Two of these plates, 1.3 mm apart, form the load-bearing core of a corkscrew's handle; 200,000 are needed a year. From the main rivet (3 mm) as datum, x toward the tail and y toward the back, a 3 mm worm pin sits at (20, 3.4). Its 3.2 mm knurl is pressed into one of the plates. Spacer pins with 2.4 mm ends, peened to fill their holes, sit at (12.6, 1.5), (39.5, 9.2) and (95, 3.6). The cork pulls on the worm pin with 450 N, and the hand lifts with 96 N at x = 95, both shared by the pair. The hand's force arrives through a plastic shell along the lower edge, from x = 44 on. The folded worm and the wall over it need everything below y = 8.7 at x = 50, and the cover's inside is at 13.4 there. It must survive wine and washing.

The tight place is beside the folded worm, where the plate can be only about 4 mm deep. At x = 44 each plate carries 48 N × 51 mm. Over 2 × 4² / 6 mm³ that is 460 MPa, before the corner adds to it. Soft stainless would bend, so the plate is 2 mm strip of 420, hardened after blanking and then blackened.

The inside corners of the front edge are rounded to 1.5 mm, because the bending peaks at one of them. The head is a 5 mm radius round the main rivet.

All holes are pierced. The two pivot holes are 3.1 mm. The worm pin's is honed to size after hardening, since a punched hole is too uneven for a press fit of 0.1 mm. The three pin holes are 2.5 mm, so that the peened ends can swell into them. Both plates are the same piece, so one die makes the pair.

The part in CadQuery (millimetres):

```python
"""Core plate."""

import cadquery as cq

WORM_STOP = 130
WORM_AT = (20, 3.4)
PIVOT_HOLE = 3.1
TENON_HOLE = 2.5
WIRE_D = 2.8
TANG_W = 1.96 * WIRE_D
PLATE_T = 2
PLATE_HEAD_R = 5
PLATE_BACK = [(3, 5.5), (11, 7.8), (20, 9.5), (32, 11.8), (43, 12.7), (50, 12.8), (60, 12.5), (70, 11.6), (80, 10.1), (90, 7.9), (98, 5.6)]
PLATE_FRONT = [(-1, 4.5), (1.8, -4.7), (12.5, -1.8), (27, -0.9), (28.4, 5.9), (41, 5.9), (43.7, 8.7)]
PLATE_SEAT = [(44.5, 8.75), (52, 9), (60, 8.6), (70, 7.8), (80, 6.8), (86, 5.6), (90, 3.3), (94, 0.9), (100, 1.2)]
COLLAR_D = 3.5
STOP_ARM, ANCHOR_AT, TAIL_PIN_AT = 6.2, (39.5, 9.2), (95, 3.6)
STOP_AT = cq.Location((*WORM_AT, 0), (0, 0, 1), -WORM_STOP) * cq.Location((STOP_ARM, -(TANG_W + COLLAR_D) / 2, 0))
PINS = [STOP_AT.toTuple()[0][:2], ANCHOR_AT, TAIL_PIN_AT]  # the first is the worm's stop


def plate_body():
    body = (
        cq.Workplane("XY")
        .moveTo(*PLATE_BACK[0])
        .spline(PLATE_BACK[1:], includeCurrent=True)
        .radiusArc(PLATE_SEAT[-1], 3)
        .spline(PLATE_SEAT[-2::-1], includeCurrent=True)
        .polyline(PLATE_FRONT[::-1], includeCurrent=True)
        .close()
        .extrude(PLATE_T)
    )
    # round the corners of the front
    body = (
        body.edges("|Z")
        .filter(lambda e: any(abs(e.Center().x - x) < 0.01 for x, _ in PLATE_FRONT))
        .fillet(1.5)
    )
    return body.union(cq.Workplane("XY").circle(PLATE_HEAD_R).extrude(PLATE_T))


plate = (
    plate_body()
    .faces(">Z")
    .workplane(origin=(0, 0, 0))
    .pushPoints([(0, 0), WORM_AT])
    .hole(PIVOT_HOLE)
    .faces(">Z")
    .workplane(origin=(0, 0, 0))
    .pushPoints(PINS)
    .hole(TENON_HOLE)
)

result = plate
```
